This rod carries an electric cylinder's thrust, 1,500 N either way, from piston to rod end, and slides at 500 mm/s through a 20 mm bronze bush and a rubber wiper in dusty air. The piston has an M18 x 1 thread 21 mm deep behind a seat face, and a 20 mm bore 15 mm long ahead of it. The rod end has an M16 x 1 stub 20 mm long, and its face lies 428 mm from that seat. The ball screw enters the rod from the piston's end, led by a sliding bush 13.8 mm in diameter, and reaches up to 397 mm past the seat. One per cylinder, 500 a year.

The screw has to fit inside, so the rod starts as C45 precision tube, 22 mm outside with a smooth 14 mm bore. A 20 mm tube is drawn to about ±0.08 mm, and a small one would not clean up at 19.93 mm. The sliding bush can run in that bore as supplied, which saves boring 420 mm deep.

The tube is turned along its whole outside and at its ends, ground to 19.93 mm and hard chromed about 20 µm thick. That gives an f7 fit in the bronze bush and a hard surface under the wiper.

At the piston's end, 20 mm of M18 x 1 leaves a shoulder that pulls up on the seat. The thread relief, 16.6 mm outside and 2 mm long, is the weakest section: 1,500 N / 62 mm² = 24 MPa. The other end is opened to 15 mm for 26 mm and tapped M16 x 1 for 22 mm, with almost 2 mm of wall outside the thread. The overall length is 448 mm, and the smooth bore runs 5 mm beyond the screw's furthest reach.

The part in CadQuery (millimetres):

```python
"""Rod; z = 0 is its end in the piston, and the shoulder that meets the piston's seat is at z = 20."""

import math
import cadquery as cq

SPARE = 8
MOTOR_L, PLATE_L, HOUSING_L, BLOCK_L, BARREL_L, CAP_L, BOSS_L = 135, 17, 50, 23, 463, 26, 20
Z_PLATE = MOTOR_L
Z_HOUSING = Z_PLATE + PLATE_L
Z_BLOCK = Z_HOUSING + HOUSING_L
Z_BARREL = Z_BLOCK + BLOCK_L
Z_CAP = Z_BARREL + BARREL_L
Z_BOSS_END = Z_CAP + CAP_L + BOSS_L
EDGE = 0.3
FINE = 1  # pitch of the fine threads
SPIGOT_L = 3
THRUST_W = 14
SHOULDER_L = 2
Z_BEARING = Z_BLOCK + SHOULDER_L
Z_GLAND = Z_BEARING + THRUST_W
GLAND_L = Z_BARREL + SPIGOT_L - Z_GLAND
GLAND_COLLAR_D = 18
BUMPER_PLAY = 0.2
REAR_BUMPER = (30, GLAND_COLLAR_D + BUMPER_PLAY, 5)
Z_REAR_BUMPER = Z_GLAND + GLAND_L
NUT_FLANGE_T = 10
Z_PISTON = Z_REAR_BUMPER + REAR_BUMPER[2] + SPARE + NUT_FLANGE_T
ROD_SEAT = 57
ROD_D, ROD_OUT = 20, 2  # the tube ends just beyond the wiper's lip
ROD_GROUND, ROD_BORE = ROD_D - 0.07, 14  # f7 once chromed; the precision tube's bore is H10, and concentric within 0.1
ROD_THREAD, ROD_THREAD_L, ROD_NECK, NECK_L = 18, 20, 16.6, 2
STUB_D = 16
ROD_TAP = 22
ROD_DRILL = 26
Z_ROD = Z_PISTON + ROD_SEAT - ROD_THREAD_L
Z_ROD_END = Z_BOSS_END + ROD_OUT
ROD_L = Z_ROD_END - Z_ROD
ROD_OUTLINE = [(ROD_THREAD, 0, 0.7), (ROD_THREAD, ROD_THREAD_L), (ROD_GROUND, ROD_THREAD_L, EDGE), (ROD_GROUND, ROD_L, EDGE),
               (STUB_D - FINE, ROD_L, 0.7), (STUB_D - FINE, ROD_L - ROD_DRILL), (ROD_BORE, ROD_L - ROD_DRILL), (ROD_BORE, 0, EDGE)]


def broken(outline):
    """The outline's points, with each chamfered corner as two."""
    points = []
    for k, (d, z, *c) in enumerate(outline):
        if not c or not c[0]:
            points.append((d, z))
            continue
        for other in (outline[k - 1], outline[(k + 1) % len(outline)]):
            share = c[0] / math.hypot((other[0] - d) / 2, other[1] - z)
            points.append((d + share * (other[0] - d), z + share * (other[1] - z)))
    return points


neck = (
    cq.Workplane("XY", origin=(0, 0, ROD_THREAD_L - NECK_L))
    .circle(ROD_D / 2)
    .circle(ROD_NECK / 2)
    .extrude(NECK_L)
)

rod = (
    cq.Workplane("XZ")
    .polyline([(d / 2, z) for d, z in broken(ROD_OUTLINE)])
    .close()
    .revolve(360, (0, 0, 0), (0, 1, 0))
    .cut(neck)
    .cut(cq.Workplane("XY", origin=(0, 0, ROD_L - ROD_TAP)).circle(STUB_D / 2).extrude(ROD_TAP))
)

result = rod
```
